Fixed knives in a shredder hang on pairs of rods, one rod 36 mm above the other. Please design the rod; we need 30 a year, six in each machine.

From the middle outward it passes through a stack of knives 94.7 mm long with 12.15 mm holes. It then enters a reamed 12 mm seat in a steel plate 19.05 mm thick on each side. Outside each plate come a 2 mm washer and an M10 lock nut 11.4 mm high, which draw the plates onto the knives.

In a jam a rotor tooth pushes down with 4.1 kN on a knife edge 22 mm in front of the rods. The knives pass the teeth with 0.5 mm to spare, so they must not wander.

The jam decides the steel. Each rod takes half of the 4.1 kN, plus 4.1 x 22 / 36 = 2.5 kN from the tilt at right angles to it, together 3.24 kN. At mid-span of 94.7 mm, with the ends counted as free, that is 77 N m or about 455 MPa. Mild steel would bend; quenched and tempered 42CrMo4 holds.

The rod is ground to 11.98 mm, which locates it in the reamed seats and leaves the knives little room to shift.

The ground length is 128 mm and the plates measure 132.8 mm over both. It therefore ends 2.4 mm inside each outer face, and the nuts clamp the plates instead of running onto a shoulder. A relief groove, 7.7 mm in diameter, separates it from each M10 thread. At 166 mm overall the rod stands about 3 mm proud of the nuts.

CAD program (CadQuery, mm):

```python
"""Knife rod."""

import cadquery as cq

LEAD_IN = 0.5
SLIDE_FIT = 0.02
KNIFE_SEAT = 12
KNIFE_ROD_L, KNIFE_ROD_PLAIN, KNIFE_THREAD, KNIFE_RELIEF, KNIFE_LEAD_IN = 166, 128, 10, (7.7, 3.15), 1.2


def turned(points):
    """Revolves the half section (radius, z) about Z."""
    return cq.Workplane("XZ").polyline(points).close().revolve(360, (0, 0), (0, 1))


KNIFE_THREAD_AT = KNIFE_ROD_PLAIN / 2 + KNIFE_RELIEF[1]

# plain through all knives and into both plates
r, thread, relief, shoulder, end = (KNIFE_SEAT - SLIDE_FIT) / 2, KNIFE_THREAD / 2, KNIFE_RELIEF[0] / 2, KNIFE_ROD_PLAIN / 2, KNIFE_ROD_L / 2
half = [(r, shoulder - LEAD_IN), (r - LEAD_IN, shoulder), (relief, shoulder), (relief, KNIFE_THREAD_AT), (thread, KNIFE_THREAD_AT),
        (thread, end - KNIFE_LEAD_IN), (thread - KNIFE_LEAD_IN, end), (0, end)]
rod = turned([*((x, -z) for x, z in reversed(half)), *half])

result = rod
```
